The milling machine's four dovetail slides are each adjusted by a taper gib, 1:75, that is moved lengthwise. A screw at each end holds it and shifts it: slacken one, tighten the other. That makes eight in a machine and 1,600 a year.

Take the gib's end face as zero, inward positive. The screw's axis is parallel to the gib and 6.55 mm outside its back face. The casting has a 19 mm recess round that axis down to 8 mm, then an M8 thread down to 36 mm. The casting's own end face is 8 mm outside the gib's end. Rubber wipers cover some of these ends, so nothing may stand out.

A cutting force of 2,000 N across the slide drags the gib against one screw with about 0.15 × 2,000 = 300 N. Oil and some coolant get in. Fitters adjust it with a plain screwdriver.

The gib has no thread of its own, so the screw must hold it by the edge of its head. A standard M8 cap or cheese head is 13 mm across and reaches 6.5 mm from the axis, which just misses the gib at 6.55 mm. A pan head is 16 mm across and catches it by 1.45 mm, of which a 0.5 mm chamfer on the gib and 0.3 mm of play would leave only about 0.65 mm. I therefore turn a special screw from C45 with an 18 mm head. It overlaps the gib's end by about 2.4 mm and still turns freely in the 19 mm recess.

The head is 6 mm high. It lies 2 mm inside the casting's end face at the gib's thick end, and 6 mm inside at the thin end, which is to be shorter, as said below. It has a slot 2 mm wide and 2.5 mm deep.

Below the head the screw is 30 mm long. At the thick end it has 22 mm of thread engaged and 6 mm left to go in; at the thin end, 26 mm and 2 mm. One turn moves the gib 1.25 mm and takes up 1.25 / 75 = 0.017 mm, fine enough to set a slide.

As the slide wears, the gib moves toward its thin end, and the screw there backs out with it. If that end too lay 8 mm inside the casting, the head would be level with the casting's end face after 2 mm, or 2 / 75 = 0.027 mm of wear; at the full 6 mm it would stand 4 mm out, against the wiper where there is one. I therefore ask the gibs' designer to make the thin end of all four 4 mm shorter, so that it lies 12 mm inside. Its screw then starts 4 mm deeper, and the gib can go the whole 6 mm, which takes up 0.08 mm, before the head is level with the end face. The same screw serves both ends.

A 6 mm neck lets the thread run out. The gib pulls on one side of the head, so the neck also bends: 300 × 7.5 / 21 + 300 / 28 = about 118 MPa.

The model, in OpenSCAD:

```openscad
// Gib screw. Its head bears on the gib's end at z = 0; z points out of the casting, so what lies inward is negative here.

$fn = 96;

GIB_HEAD = [18, 6];     // diameter, height
GIB_SCREW_L = 30;
GIB_SLOT = [2, 2.5];    // width, depth
SHANK_D = 8;
NECK = [6, 2];          // diameter, length
LEAD = 0.5;
eps = 0.01;

// A slot across the head, cut down from z = 0.
module slot(length, width, depth) {
    translate([-length / 2, -width / 2, -depth])
        cube([length, width, depth + eps]);
}

// The outline of (radius, z), with a chamfer at both ends.
module screw_body() {
    rotate_extrude()
        polygon([
            [0, -GIB_SCREW_L],
            [SHANK_D / 2 - LEAD, -GIB_SCREW_L],
            [SHANK_D / 2, -GIB_SCREW_L + LEAD],
            [SHANK_D / 2, -NECK[1]],
            [NECK[0] / 2, -NECK[1]],
            [NECK[0] / 2, 0],
            [GIB_HEAD[0] / 2, 0],
            [GIB_HEAD[0] / 2, GIB_HEAD[1] - LEAD],
            [GIB_HEAD[0] / 2 - LEAD, GIB_HEAD[1]],
            [0, GIB_HEAD[1]]
        ]);
}

module gib_screw() {
    difference() {
        screw_body();
        translate([0, 0, GIB_HEAD[1]])
            slot(GIB_HEAD[0] + 6, GIB_SLOT[0], GIB_SLOT[1]);
    }
}

gib_screw();
```
